**Cross bar under a linear guide rail**
- Carries the rail on a riser and sets its line. Two bars lie on each riser, 100 apart along the rail.
- Datum: the rail's centre line, at the top of the riser plate.
- Below: flat plate, 140 wide across the rail, with M6 threads 60 to either side.
- Above: steel rail, 80 wide, with a ground edge band 8 high on each side. Its M6 screws come down 23 to either side and reach 10 below the rail's underside.
- Load: about 600 N down or 350 N up on one bar.
- The rail must be laid straight without measuring at each bar.
- A moving tool passes over the inner end. Beyond the rail on that side, nothing may rise above the rail's underside, screw heads included.
- 200 a year.

This is a flat bar with one precise edge, so I mill it from 6061-T6 plate, 136 x 22. It lies fully on the plate below and doesn't bend under 600 N.

Twelve thick gives the rail screws their 10 of thread, with 2 to spare. Those holes are tapped through.

A shoulder, 4 wide and 2.5 high, stands 40 from the centre line. With the bar still loose, it is pushed against the rail's straight ground band, so every bar takes its line from the rail. It stands on one side only, and that side goes outward, away from the tool.

The bar's own screws sit outside the rail, 60 from the centre. Each end is cut down by 6 over the last 15. An M6 cap head is 6 high, so it ends level with the rail's underside. The 6.6 holes let the bar shift a little before it is tightened.

The model, in OpenSCAD:

```openscad
// Module seat.

$fn = 96;

eps = 0.01;

clear = 6.6;  // ISO 273 medium, M6
base_width = 80;
foot_screw = 6;
foot_rows = 46;
shoulder = 2.5;  // height of the edges that the rails' datum bands lie against
seat = [136, 22, 12];
seat_screws = 120;
seat_step = [15, 6];
ledge = 4;
corner = 2;

long = seat[0];
wide = seat[1];
thick = seat[2];

// A block with its upright edges rounded.
module slab(size, radius) {
    linear_extrude(size[2])
        offset(r = radius)
            square([size[0] - 2 * radius, size[1] - 2 * radius], center = true);
}

// Two holes through the seat, this far apart.
module holes(apart, d) {
    for (side = [1, -1])
        translate([side * apart / 2, 0, -eps])
            cylinder(d = d, h = thick + 2 * eps);
}

difference() {
    union() {
        slab(seat, corner);
        translate([-base_width / 2 - ledge, -wide / 2, 0])
            cube([ledge, wide, thick + shoulder]);
    }

    // steps keep the screw heads under the tool's way
    for (side = [0, 1])
        mirror([side, 0, 0])
            translate([long / 2 - seat_step[0], -wide / 2 - eps, thick - seat_step[1]])
                cube([seat_step[0] + eps, wide + 2 * eps, seat_step[1] + eps]);

    holes(seat_screws, clear);
    holes(foot_rows, foot_screw);
}
```
